This is the rotating body of a 400 kg palletizing robot; it carries the shoulder and elbow drives, in clay dust, and 150 are needed a year. From the waist axis and the turntable's face (fifteen M16 on a 660 mm circle, two 16 mm dowels), the shoulder axis lies 400 mm forward and 535 up, the elbow crank's axis 100 back and 535 up, and two balancer pins with 40 mm spigots 420 forward and 767 up, on faces 272 mm to each side. The reducers' carriers (320 mm across, sixteen M16 on 280) face outward 238 and 331 mm right of the middle, each in line with a 240 mm motor seat; a support with a 280 mm spigot seats 258 mm to the left, and arm and crank swing between. The body also carries the stops of arm and linkage and, 160 mm up, two fork pockets on four pads with two M16 each; the waist's motor stands through its foot, 235 mm back and 261 to the left. Peaks are 22 kN m at the shoulder, 13.4 at the elbow and 14.4 kN a pin.

Two drives, a support and two pins have to hold their places on one body, round a space in which the arm and crank swing. A ductile iron sand casting gives that shape in one piece, and 150 a year pays for the pattern but not for a die.

A foot 37 mm thick, open to the rear for the crank, carries two upright sides, joined in front by a curved wall, 26 mm from front to back and so only about 20 thick where it meets the sides at the foot. The right side is 36 mm thick. The left is 58 mm, with pockets that leave 24 mm where less is needed. A round bell on the right brings the elbow's wall out to its carrier, with a gusset below.

At each drive the carrier lies inside against a 33 mm wall, and its screws go in from outside. Its register and the 240 mm motor bore are both cut from outside in one set-up, so they share an axis. The pins' bores sit in lugs with spot faces 136 mm across.

The part in build123d (millimetres):

```python
"""Turning frame: x forward and z to the right from the waist axis, y up from the robot's foot, 565 below the turntable's face."""

import math
from collections import namedtuple
from build123d import *

Drill = namedtuple("Drill", "places d depth")
Ream = namedtuple("Ream", "places d depth")
Tap = namedtuple("Tap", "places d depth fine", defaults=(0,))  # fine: the pitch, if it is not coarse
Sink = namedtuple("Sink", "places d depth")  # counterbore
Seat = namedtuple("Seat", "floor d height cored mouth spigot register", defaults=(0, 0, 0, False))
Trench = namedtuple("Trench", "places d length depth")  # a milled groove d wide, from an edge along x
Pocket = namedtuple("Pocket", "places d length depth")  # milled, d wide and along x, round the middle of its mouth
Undercut = namedtuple("Undercut", "places d length depth")  # the wide part of a T-slot, likewise
Reducer = namedtuple("Reducer", "body nose back flange thick circle screw count carrier face carrier_circle carrier_screw")
PipeClamp = namedtuple("PipeClamp", "bore length height pitch screw")
PITCH = {3: 0.5, 4: 0.7, 5: 0.8, 6: 1, 8: 1.25, 10: 1.5, 12: 1.75, 16: 2, 20: 2.5}


def up(z, x=0, y=0):
    return Location((x, y, z))


def down(z, x=0, y=0):
    return Location((x, y, z), (180, 0, 0))


def facing(point, normal, x_dir):
    return Plane(point, x_dir=x_dir, z_dir=normal).location


def polar(r, angle, about=(0, 0)):
    return about[0] + r * math.cos(math.radians(angle)), about[1] + r * math.sin(math.radians(angle))


def heading(a, b):
    return math.degrees(math.atan2(b[1] - a[1], b[0] - a[0]))


def spots(at, points):
    return [at * Pos(*p) for p in points]


def ring(at, circle, count, start=None):
    return spots(at, [polar(circle / 2, (180 / count if start is None else start) + 360 * k / count) for k in range(count)])


def pair(at, dx):
    return spots(at, [(-dx / 2, 0), (dx / 2, 0)])


def on(frame, places, lift=0):
    return [frame * p * up(lift) for p in places]


def box_corners(x0, x1, y0, y1, r):
    return [(x0, y0, r), (x1, y0, r), (x1, y1, r), (x0, y1, r)]


SHOULDER = (400, 1100)  # out from the waist axis, up from the base face
CRANK_AXIS = (-100, 1100)
TAIL_DROP = 6
ANCHOR = (420, 1332)
DIP_RANGE = (-14, 125)
DRAFT = 1.2
STOCK = 3  # on cast faces that are machined
LEAD_IN = 0.8
TRENCH_R = 8  # in the closed end of a milled groove
MAIN_REDUCER = Reducer(360, 25, 95, 450, 35, 410, 12, 16, 320, 103, 280, 16)
WAIST_CARRIER_SCREWS = 16
ARM_CLAMP = PipeClamp(25, 50, 36, 33, 50)
BRANCH_CLAMP, LEAD_CLAMP = PipeClamp(30, 59, 42, 40, 55), ARM_CLAMP._replace(bore=20)  # DIN 3015-1, groups 4 and 3


def clamp_taps(clamp, *places):
    return Tap([p for at in places for p in pair(at, clamp.pitch)], 6, 13)


def carrier_ring(at, reducer):
    return ring(at, reducer.carrier_circle, min(reducer.count, WAIST_CARRIER_SCREWS))


def both_sides(z, points):
    return [at for p in points for at in (up(z, *p), down(-z, *p))]


def fixture_holes(places, length):
    """Holes by which a piece is screwed to the mill's table."""
    return [Drill(places, 9, length)]


def outward(r, angle, z, about=(0, 0)):
    return facing((*polar(r, angle, about), z), (*polar(1, angle), 0), (0, 0, 1))


COVER_T = 4
FRAME_SEAT = 565
MODULE = 3
PINION_TEETH = 18
IDLER_TEETH = 64
CENTRE_TEETH = 88
GEAR_LINE = 132
IDLER_R = MODULE * (CENTRE_TEETH + IDLER_TEETH) / 2
PINION_R = IDLER_R + MODULE * (IDLER_TEETH + PINION_TEETH) / 2
PINION_AT = polar(PINION_R, GEAR_LINE)
FRAME_SCREWS = [polar(330, a) for a in (0, 12, -12, 24, -24, *range(64, 105, 10), *range(-104, -63, 10))]
FRAME_DOWELS = [polar(330, a) for a in (79, -89)]
REDUCER_WALL = 34
CHEEK = 272  # outer faces
RIGHT_CHEEK_IN, LEFT_CHEEK_IN, LEFT_WEB_IN, WEB_OUT = 234, -192, -212, 270
SHOULDER_CASE_Z, ELBOW_CASE_Z = 135, 228  # where the reducers' cases meet lower arm and crank
MAIN_DRIVES = ((SHOULDER, SHOULDER_CASE_Z), (CRANK_AXIS, ELBOW_CASE_Z))
MOTOR_SEAT_D, CARRIER_WALL = 240, REDUCER_WALL - 1  # the seat lies on the carrier and stands proud of the wall; the motor's screws pass through it
FRAME_FOOT_R, FRAME_FOOT_TOP, FRAME_WELL_R = 394, 602, 298
FOOT_FLATS = (-368, 391)  # the frame lies on them while its cheeks are bored
LEFT_RING_R, RIGHT_RING_R, LUG_R = 200, 215, 43
LEFT_WEB = [(-95, 585, 10), (296, 585, 10), (372, 800, 250), (520, 965, 10), (400, 1100, 10), (208, 1130, 10), (150, 935, 160), (-95, 860, 40)]
RIGHT_WEB = [(-280, 585, 10), (296, 585, 10), (405, 830, 200), (545, 960, 10), (400, 1100, 10), (300, 1262, 10), (-60, 1310, 10), (-335, 1020, 10), (-280, 820, 200)]
ANCHOR_LUG = [(*ANCHOR, LUG_R), (350, 1225, 30), (470, 1225, 30)]
LEFT_POCKETS = [[(265, 845, 12), (375, 850, 12), (400, 885, 8), (290, 920, 12), (225, 985, 8), (205, 915, 12)], box_corners(-72, -22, 630, 835, 14)]
LEFT_POCKET_DEPTH = 34
CABLE_WINDOW = box_corners(100, 225, 615, 735, 40)
PLUG_PLATE_AT = facing((178, 675, LEFT_WEB_IN + COVER_T), (0, 0, -1), (0, 1, 0))  # behind the window, where the arm's harness parts from the waist's
PLUG_PLATE_SCREWS = [(-52, 60), (72, 60), (72, -18)]
FRONT_LUG = box_corners(570, 628, 1020, 1085, 8)
ANVIL_TOP = 1085
ANVIL, ANVIL_END = box_corners(560, 603, 1020, ANVIL_TOP, 4), -114  # the left lug's inner end, on which the rocker's horn lands
FRONT_WALL, FRONT_WALL_T, FRONT_WALL_HALF = [(595, 386, 294), (850, 445, 402)], 26, 245  # height, then x in the middle and at the cheeks
FRONT_DIP = [(-30, 870, 0), (60, 790, 60), (208, 750, 12), (208, 870, 0)]  # to the left, up
ELBOW_BELL = [(0, RIGHT_CHEEK_IN + 1, 0), (258, RIGHT_CHEEK_IN + 1, 0), (256, 298, 15), (212, 322, 15), (208, 368, 14), (0, 368, 0)]
BELL_ROOM = [(0, 200, 0), (233, 200, 0), (232, 283, 5), (190, 296, 5), (188, 327, 5), (0, 327, 0)]
BELL_PAD_AT = facing((CRANK_AXIS[0], ANCHOR[1] + LUG_R, 262), (0, 1, 0), (1, 0, 0))  # third foot, beside the lugs, for facing the foot
BELL_GUSSET, GUSSET_T = [(265, 790, 0), (345, 905, 0), (265, 905, 0)], 24  # to the right, up
STOP_R, STOP_ANGLES, BUFFER_D, BUFFER_H = 274, {1: -58, -1: -100}, 56, 40
BUFFERS_AT = [facing((*polar(STOP_R, a, SHOULDER), 112), (*polar(side, a + 90), 0), (0, 0, 1)) * up(-BUFFER_H) for side, a in STOP_ANGLES.items()]  # 2 degrees past each end of the lean
ROCKER_STOPS = [180 + TAIL_DROP - dip for dip in (DIP_RANGE[0] - 1, DIP_RANGE[1] + 1)]
ROCKER_BUFFER_AT = Pos(*SHOULDER) * Rot(0, 0, ROCKER_STOPS[0]) * facing((330, 63 + BUFFER_H, -135), (0, -1, 0), (0, 0, 1))
CAP_SEAT, CAP_SPIGOT = -258, 280
CAP_SCREWS = ring(down(CAP_SEAT), 316, 8)
ANCHOR_FACES = [up(CHEEK, *ANCHOR), down(-CHEEK, *ANCHOR)]
ANCHOR_FACE_D = 136  # the rod eye's corners and its weld swing inside it
POCKET_AT = (725, 448)
POCKET_SCREW_PITCH = 140
POCKET_FEET = [(290, 1), (35, -1)]  # along x, and the end that carries the bracket
POCKET_PADS = [facing((x, POCKET_AT[0], side * WEB_OUT), (0, 0, side), (end, 0, 0)) for side in (1, -1) for x, end in POCKET_FEET]
POCKET_SCREWS = [(-18, -POCKET_SCREW_PITCH / 2), (-18, POCKET_SCREW_PITCH / 2)]
RISER_CLAMP_AT = facing((180, 865, -WEB_OUT), (0, 0, -1), (*polar(1, -5), 0))
MOTOR_CLAMP_AT = facing((-225, 740, WEB_OUT), (0, 0, 1), (*polar(1, -30), 0))
LEAD_CLAMP_AT = facing((210, 880, WEB_OUT), (0, 0, 1), (0, -1, 0))
FRAME_PLAN = Rot(-90, 0, 0)  # the turntable's axes, seen from the frame


def carrier_register(axis, case_z):
    """Cut from outside, through the bore for the motor's seat, and in one set-up with it."""
    return Seat(down(case_z + MAIN_REDUCER.face, *axis), MAIN_REDUCER.carrier, 6, MOTOR_SEAT_D, register=True)


def drive_seat(axis, case_z):
    """The wall that a main reducer's carrier is screwed to."""
    outside = up(case_z + MAIN_REDUCER.face + CARRIER_WALL, *axis)
    depth = CARRIER_WALL + 6
    return [
        carrier_register(axis, case_z),
        Seat(outside, 316, 5, MOTOR_SEAT_D - 12),
        Seat(outside * up(-depth), MOTOR_SEAT_D, depth, MOTOR_SEAT_D - 12, depth),
        Drill(carrier_ring(outside, MAIN_REDUCER), 17.5, depth),
    ]


FRAME_SIDE_HOLDS = fixture_holes(both_sides(WEB_OUT, [(-47, 660), (225, 790), (612, 1036), (612, 1069)]) + spots(up(WEB_OUT), [(170, 1225), (-245, 860), (-200, 700)]), 77)
FOOT_RECESSES = spots(FRAME_PLAN * down(FRAME_SEAT + 8), [polar(362, a) for a in (54, 69, -54, -79, -98)])
FRAME_FOOT_HOLDS = fixture_holes(FOOT_RECESSES, 32)
FRAME_CUTS = [
    Seat(FRAME_PLAN * down(FRAME_SEAT), 800, 5, 370),
    Drill(spots(FRAME_PLAN * down(FRAME_SEAT), FRAME_SCREWS), 17.5, 38),
    Ream(spots(FRAME_PLAN * down(FRAME_SEAT), [(x, -y) for x, y in FRAME_DOWELS]), 16, 22),
    *[cut for drive_ in MAIN_DRIVES for cut in drive_seat(*drive_)],
    Seat(down(CAP_SEAT, *SHOULDER), 352, 18, 268),
    Seat(down(LEFT_CHEEK_IN + 2, *SHOULDER), CAP_SPIGOT, 68, 268, 68),
    Tap(on(Pos(*SHOULDER), CAP_SCREWS), 12, 24),
    *[Seat(face, ANCHOR_FACE_D, 5) for face in ANCHOR_FACES],
    *[Seat(face * up(-24), 40, 24, 0, 24) for face in ANCHOR_FACES],
    Drill([face * up(-24) for face in ANCHOR_FACES], 17.5, 16),
    Tap([p for pad in POCKET_PADS for p in spots(pad, POCKET_SCREWS)], 16, 24),
    clamp_taps(ARM_CLAMP, RISER_CLAMP_AT),
    clamp_taps(BRANCH_CLAMP, MOTOR_CLAMP_AT),
    clamp_taps(LEAD_CLAMP, LEAD_CLAMP_AT),
    Tap([*BUFFERS_AT, ROCKER_BUFFER_AT], 10, 24),
    Drill([FRAME_PLAN * outward(FRAME_FOOT_R, heading((0, 0), p), FRAME_FOOT_TOP + 10) for p in FRAME_SCREWS[:5]], 16, FRONT_WALL_T + 12),  # drains, in front of the screws
]
PLUG_PLATE_TAPS = Tap(spots(PLUG_PLATE_AT * down(COVER_T), [(x, -y) for x, y in PLUG_PLATE_SCREWS]), 6, 12)


def rounded(corners):
    """A face through corners (x, y, radius)."""
    with BuildSketch() as sketch:
        Polygon(*[c[:2] for c in corners], align=None)
        for x, y, r in corners:
            if r:
                fillet(sketch.vertices().sort_by_distance((x, y, 0))[0], r)
    face = sketch.face()
    return face if face.normal_at().Z > 0 else -face


def wrapped(circles):
    """A face whose edge runs anticlockwise from circle to circle (x, y, radius) like a belt; a negative radius is a hollow."""
    runs = []
    for (*a, ra), (*b, rb) in zip(circles, circles[1:] + circles[:1]):
        normal = heading(a, b) - math.degrees(math.acos((ra - rb) / math.dist(a, b)))
        runs.append((Vector(polar(ra, normal, a)), Vector(polar(rb, normal, b))))
    with BuildSketch() as sketch:
        with BuildLine():
            for (start, end), (after, _) in zip(runs, runs[1:] + runs[:1]):
                Line(start, end)
                TangentArc(end, after, tangent=end - start)
        make_face()
    return sketch.face()


def disc(r, at=(0, 0)):
    return Face(Wire.make_circle(r, Plane((*at, 0))))


def prism(face, z0, z1, at=Location()):
    return Solid.extrude(face, (0, 0, z1 - z0)).moved(at * up(z0))


def slab(face, z0, z1, edge=0, parting=0):
    """A cast body from z0 to z1: the face's outline holds at the parting, with draft away from it and rounded far edges."""
    widest = min(max(parting, z0), z1)
    with BuildPart() as body:
        for z in {z0, z1} - {widest}:
            half = prism(face, widest, z)
            walls = [f for f in half.faces() if abs(f.normal_at().Z) < 0.5]
            half = half.draft(walls, Plane((0, 0, widest), z_dir=(0, 0, z - widest)), DRAFT)
            add(half.fillet(edge, half.edges().group_by(Axis.Z)[-1 if z > widest else 0]) if edge else half)
    return body.part


def spun(corners, at=(0, 0)):
    """A body of revolution about z through corners (r, z, radius)."""
    return Solid.revolve(Plane.XZ * rounded(corners), 360, Axis.Z).moved(Pos(*at))


def pad(at, size, depth, r=10):
    """A flat seat at a place, reaching depth back into the casting."""
    return prism(rounded(box_corners(-size[0] / 2, size[0] / 2, -size[1] / 2, size[1] / 2, r)), -depth, 0, at)


def lathed(points):
    return Solid.revolve(Face(Wire.make_polygon([(r, 0, z) for r, z in points])), 360, Axis.Z)


def pilot(hole):
    """Diameter and depth of the drill that starts a hole."""
    if isinstance(hole, Tap):
        pitch = hole.fine or PITCH[hole.d]
        return round(hole.d - pitch, 2), hole.depth + 2 * pitch
    return (hole.d - (0.25 if hole.d > 13 else 0.15), hole.depth + 1) if isinstance(hole, Ream) else (hole.d, hole.depth)


def cutters(features):
    """What machining takes away for a list of seats, grooves and holes."""
    tools = []
    for f in features:
        r = f.d / 2
        if isinstance(f, Seat):
            wall = [(r, f.mouth - LEAD_IN), (r + LEAD_IN + 0.2, f.mouth + 0.2)] if f.mouth else [(r, f.height)]
            tools.append(lathed([(f.spigot / 2, 0), (r, 0), *wall, (f.spigot / 2, wall[-1][1])]).moved(f.floor))
            continue
        if isinstance(f, Trench):
            tools += [prism(rounded(box_corners(-2 * TRENCH_R, f.length, -r, r, TRENCH_R)), -f.depth, 1, p) for p in f.places]
            continue
        if isinstance(f, (Pocket, Undercut)):
            tools += [prism(oblong(f.length, f.d, TRENCH_R), -f.depth, int(isinstance(f, Pocket)), p) for p in f.places]
            continue
        d, depth = pilot(f)
        step = [(d / 2, -f.depth), (d / 2, -depth)] if d < f.d else []
        point = 0 if isinstance(f, Sink) else 0.3 * d
        tool = lathed([(0, 1), (r, 1), (r, -f.depth), *step, (0, -depth - point)])
        tools += [tool.moved(p) for p in f.places]
    return tools


def oblong(w, h, r, at=(0, 0)):
    return rounded(box_corners(at[0] - w / 2, at[0] + w / 2, at[1] - h / 2, at[1] + h / 2, r))


def frame_foot():
    with BuildPart() as foot:
        with BuildSketch(Plane(FRAME_PLAN).offset(FRAME_SEAT - 4)):
            Circle(FRAME_FOOT_R)
            add(rounded(box_corners(-500, 500, *FOOT_FLATS, 0)), mode=Mode.INTERSECT)
            with BuildSketch(mode=Mode.SUBTRACT):  # the well in which the crank swings, open to the rear
                Circle(FRAME_WELL_R)
                Rectangle(FRAME_FOOT_R + 10, 2 * FRAME_WELL_R, align=(Align.MAX, Align.CENTER))
                add(rounded(box_corners(-500, 500, -RIGHT_CHEEK_IN, -LEFT_CHEEK_IN, 0)), mode=Mode.INTERSECT)
            add(oblong(400, 400, 30, (PINION_AT[0] - 75, PINION_AT[1])), mode=Mode.SUBTRACT)  # clear of the waist motor
        extrude(amount=FRAME_FOOT_TOP - FRAME_SEAT + 4)
        add([prism(disc(16), 0, 14, at) for at in FOOT_RECESSES], mode=Mode.SUBTRACT)
    return foot.part


def frame_front_wall():
    with BuildPart() as wall:
        for height, middle, side in FRONT_WALL:
            with BuildSketch(Plane(FRAME_PLAN).offset(height)):
                with BuildLine():
                    outer = ThreePointArc((side, -FRONT_WALL_HALF), (middle, 0), (side, FRONT_WALL_HALF))
                    inner = ThreePointArc((side - FRONT_WALL_T, -FRONT_WALL_HALF), (middle - FRONT_WALL_T, 0), (side - FRONT_WALL_T, FRONT_WALL_HALF))
                    Line(outer @ 0, inner @ 0)
                    Line(outer @ 1, inner @ 1)
                make_face()
        loft()
        add(prism(rounded(FRONT_DIP), 300, 500, Rot(0, 90, 0)), mode=Mode.SUBTRACT)
        for at, depth in zip(BUFFERS_AT, (122, 60)):
            add(pad(at, (BUFFER_D, BUFFER_D), depth))
    return wall.part


def frame_skin():
    raw = CHEEK + STOCK
    with BuildPart() as skin:
        add(frame_foot())
        add(slab(rounded(LEFT_WEB), -WEB_OUT, LEFT_WEB_IN, 7))
        add(slab(rounded(RIGHT_WEB), RIGHT_CHEEK_IN, WEB_OUT, 7))
        for pocket in LEFT_POCKETS:
            add(slab(rounded(pocket), -raw, LEFT_POCKET_DEPTH - WEB_OUT, 5, -raw), mode=Mode.SUBTRACT)
        add(slab(disc(LEFT_RING_R, SHOULDER), -raw, LEFT_CHEEK_IN, 8, LEFT_WEB_IN + 4))
        add(slab(disc(RIGHT_RING_R, SHOULDER), RIGHT_CHEEK_IN, raw, 14))
        add(slab(wrapped(ANCHOR_LUG), RIGHT_CHEEK_IN, raw, 5))
        add(slab(wrapped(ANCHOR_LUG), -raw, -RIGHT_CHEEK_IN, 5))
        add(slab(rounded(FRONT_LUG), 4 - CHEEK, LEFT_CHEEK_IN - 3, 5))
        add(slab(rounded(FRONT_LUG), RIGHT_CHEEK_IN, CHEEK - 4, 5))
        add(slab(rounded(ANVIL), LEFT_CHEEK_IN - 12, ANVIL_END))
        add(pad(ROCKER_BUFFER_AT * Pos(-32, 0), (120, BUFFER_D), 56))
        add(spun(ELBOW_BELL, CRANK_AXIS))
        add(pad(BELL_PAD_AT, (44, 44), 26))
        add(prism(rounded(BELL_GUSSET), -GUSSET_T / 2, GUSSET_T / 2, Pos(CRANK_AXIS[0], 0) * Rot(0, -90, 0)))
        add(frame_front_wall())
    return skin.part


def frame_rooms():
    rooms = [spun(BELL_ROOM, CRANK_AXIS), slab(disc(137, SHOULDER), -320, -180), slab(rounded(CABLE_WINDOW), -310, -200)]
    for axis, case_z in MAIN_DRIVES:
        top, r = case_z + MAIN_REDUCER.face + 80, MOTOR_SEAT_D / 2 - STOCK
        rooms.append(spun([(0, top - 108, 0), (r + 0.5, top - 108, 0), (r - 2, top, 0), (0, top, 0)], axis))
    return rooms


skin = frame_skin()
rooms = frame_rooms()
cuts = [*FRAME_SIDE_HOLDS, *FRAME_FOOT_HOLDS, *FRAME_CUTS, PLUG_PLATE_TAPS]

with BuildPart() as piece:
    add(skin)
    for room in rooms:
        add(room, mode=Mode.SUBTRACT)
    add(cutters([c for c in cuts if isinstance(c, Seat)]), mode=Mode.SUBTRACT)
    add(cutters([c for c in cuts if not isinstance(c, Seat)]), mode=Mode.SUBTRACT)

result = piece.part
```
